- A tracked robot's idler and road wheels turn on fixed axles between two side plates. This part fills the gap outboard of each wheel, so that the wheel can't wander along its axle.
- Datum: the inner plate's face towards the wheel, at 0.
- The wheel, with a ball bearing flush in each end, reaches from 18 to 68 mm. The outer plate's face is at 70 mm.
- Axle: 9.99 mm diameter, up to the outer plate.
- Bearings: 10 x 22 x 6 mm, inner ring 13.8 mm outside. The outer ring turns and must not be touched.
- Wanted: about 0.3 mm of end play in the stack.
- Side load: up to 295 N, if one wheel takes a track's whole sideways grip.
- Indoor use, carpet dust. Eight a year.

The gap is 70 - 68 = 2.0 mm. Taking off 0.3 mm of play gives a ring 1.7 mm thick, so tightening the outer plate can't pinch the bearings.

It may press only on the bearing's inner ring, so the outside is 13.5 mm, just under that ring's 13.8. The bore is 10.1 mm and slides over the axle by hand.

The ring doesn't turn against anything at speed: axle, inner ring and plate all stand still. Aluminium 6061-T6 is enough, as 295 N on 63 mm² is 4.7 MPa. It is turned from bar and parted off, with plain faces and no step, so it can go on either way round.

The model, in FreeCAD:

```python
"""Axle ring. Its face towards the wheel is at z = 0, which lies 68.3 mm from the inner plate's face; z points to the outer plate."""

import FreeCAD as App
import Part
from FreeCAD import Vector

WHEEL_BEARING = (10, 22, 6)
END_FLOAT = 0.3  # in each stack on an axle or gear shaft, so that no bearing is pinched
BAY = 70
TREAD_W = 50
LANE = 18  # the chain's lane between the inner plate and the wheels
AXLE_COLLAR = 13.5
AXLE_RING = BAY - LANE - TREAD_W - END_FLOAT


def ring_shape(bore, outside, width):
    outer, inner = [Part.makeCylinder(d / 2, width) for d in (outside, bore)]
    return outer.cut(inner)


result = ring_shape(WHEEL_BEARING[0] + 0.1, AXLE_COLLAR, AXLE_RING)
Part.show(result)
```
